- First stage of a grinder's table gearbox: brings the motor's power to a bronze worm wheel at 7:1.
- Wheel: 28 teeth for a four-start right-hand worm, normal module 2, reference diameter 30, centres 43 mm apart.
- From the wheel's axis, toward the motor:
  - ball bearings 20 x 42 x 12 at -65 to -53 and at 153 to 165; the rear one's outer ring is held by a cap
  - lip seal for a 20 mm shaft at 167.5 to 174.5
  - coupling hub, 19 mm bore, 6 mm keyway, at 296 to 321; the motor's half starts just beyond
- The worm is put in from the motor's side, through a housing bored 42 mm all along.
- 4.2 N m at 1,700 rpm, double at starting. The thrust is 4.2 x 2π / 0.0261 = 1,010 N, also doubled, and goes into the bearings.
- Oil inside the case, dry air at the coupling. 60 a year.

The shaft must reach from the wheel to a coupling some 300 mm away, and go in through a 42 mm bore. Worm and shaft are one piece: the thread is 34 mm over its tips and passes the bore, and no key has to fit inside so small a worm. It is turned from 42CrMo4, nitrided and ground, because a hard, smooth thread spares the bronze wheel.

The thread is 32 mm long. On both sides the shaft is 24.5 mm, slightly less than the thread's 25 mm root, so the tool runs out. Where these lengths end, at -53 and 153, they form shoulders that pass the thrust to the bearings' inner rings.

The rear journal continues to 179, so the seal runs on the same ground surface as the bearing. After that the shaft drops to 19.8 mm, and the bearing slides over the long end without scraping. The last 30 mm are 19.02 mm, a press fit for the hub, with a 22 mm keyseat. Torsion is no concern there: 16 x 8,400 / (π x 15.5³) = 11 MPa on the core left by the keyseat.

The model, in FreeCAD:

```python
"""Input worm."""

import FreeCAD as App
import Part
from FreeCAD import Vector
from math import asin, cos, pi, radians, sin, tan

PRESS = 0.02
SEAT = 0.011
LEAD_IN = 0.5
BASE_Y = 305


class Worm:
    def __init__(self, module, starts, d, length):
        self.module = module
        self.starts = starts
        self.d = d
        self.length = length


CASE_BACK = 95
INPUT_BEARING_Y = -137
JAW_GAP = (40, 56)
LAY_Y = -72
INPUT_WORM = Worm(2, 4, 30, 32)
KEYS = {6: (6, 3.5, 2.8), 8: (7, 4, 3.3), 10: (8, 5, 3.3), 12: (8, 5, 3.3), 18: (11, 7, 4.4)}  # DIN 6885 by width: height, depth in shaft, in hub


def lead_angle(worm):
    return asin(worm.module * worm.starts / worm.d)


def lead(worm):
    return pi * worm.d * tan(lead_angle(worm))


def polar(r, angle):
    return Vector(r * cos(radians(angle)), r * sin(radians(angle)), 0)


def turned(profile):
    """Revolves (r, z) about z."""
    points = [Vector(r, 0, z) for r, z in profile]
    face = Part.Face(Part.makePolygon(points + points[:1]))
    return face.revolve(Vector(0, 0, 0), Vector(0, 0, 1), 360)


def stepped(start, *steps, edge=LEAD_IN, ends=(1, 1)):
    """A shaft along z from start; each step is (diameter, the z where it ends). Its free ends are chamfered."""
    points, z = [], start
    for d, end in steps:
        points, z = points + [(d / 2, z), (d / 2, end)], end
    r0, r1 = points[0][0], points[-1][0]
    low, high = (edge * end for end in ends)
    return turned(list(dict.fromkeys([(0, start), (r0 - low, start), (r0, start + low), *points[1:-1], (r1, z - high), (r1 - high, z), (0, z)])))


def keyseat(d, width, middle, length):
    """The cutter for a shaft's keyseat, toward +x."""
    height, depth = KEYS[width][:2]
    x, r = d / 2 - depth, width / 2
    low, high = middle - length / 2 + r, middle + length / 2 - r
    slot = Part.Wire([
        Part.LineSegment(Vector(x, r, low), Vector(x, r, high)).toShape(),
        Part.Arc(Vector(x, r, high), Vector(x, 0, high + r), Vector(x, -r, high)).toShape(),
        Part.LineSegment(Vector(x, -r, high), Vector(x, -r, low)).toShape(),
        Part.Arc(Vector(x, -r, low), Vector(x, 0, low - r), Vector(x, r, low)).toShape(),
    ])
    return Part.Face(slot).extrude(Vector(height, 0, 0))


def twisted(profile, length, lead, radius):
    """A right-handed helical solid whose section on z = 0 is the profile."""
    angle = 360 * length / lead
    spine = Part.Wire(Part.makeLine(Vector(0, 0, 0), Vector(0, 0, length)))
    sweep = Part.BRepOffsetAPI.MakePipeShell(spine)
    sweep.setAuxiliarySpine(Part.makeHelix(lead, length, radius), True, 0)
    sweep.add(profile)
    sweep.build()
    sweep.makeSolid()
    solid = sweep.shape()
    solid.Placement = App.Placement(Vector(0, 0, -length / 2), App.Rotation(Vector(0, 0, 1), -angle / 2))
    return solid


def worm_gap(worm, height):
    """The width of a worm's groove, so far above its root."""
    return (worm.module * (pi / 2 + 0.06) + (2 * height - 2.5 * worm.module) * tan(radians(20))) / cos(lead_angle(worm))


def spline(points):
    curve = Part.BSplineCurve()
    curve.interpolate(points)
    return curve.toShape()


def worm_thread(worm):
    """A worm about z, with a crest toward +x on z = 0."""
    pitch, step, edges = lead(worm) / worm.starts, 360 / worm.starts, []
    heights = [worm.module * 2.25 * k / 6 for k in range(7)]
    side = [(worm.d / 2 - 1.25 * worm.module + h, (pitch - worm_gap(worm, h)) / 2 / pitch * step) for h in heights]
    for mid in (k * step for k in range(worm.starts)):
        up, down = ([polar(r, mid + way * a) for r, a in side] for way in (-1, 1))
        edges += [
            spline(up),
            Part.Arc(up[-1], polar(side[-1][0], mid), down[-1]).toShape(),
            spline(down[::-1]),
            Part.Arc(down[0], polar(side[0][0], mid + step / 2), polar(side[0][0], mid + step - side[0][1])).toShape(),
        ]
    return twisted(Part.Wire(edges), worm.length, pitch * worm.starts, worm.d / 2)


half, end, rear = INPUT_WORM.length / 2, BASE_Y - JAW_GAP[1] - LAY_Y, CASE_BACK - LAY_Y
worm = worm_thread(INPUT_WORM)
worm = worm.fuse(stepped(INPUT_BEARING_Y - LAY_Y, (20 + SEAT, INPUT_BEARING_Y - LAY_Y + 12), (24.5, -half), ends=(1, 0)))
shaft = stepped(half, (24.5, rear - 14), (20 + SEAT, rear + 12), (19.8, end - 30), (19 + PRESS, end), ends=(0, 1))
worm = worm.fuse(shaft.cut(keyseat(19, 6, end - 15, 22)))

result = worm
Part.show(result)
```
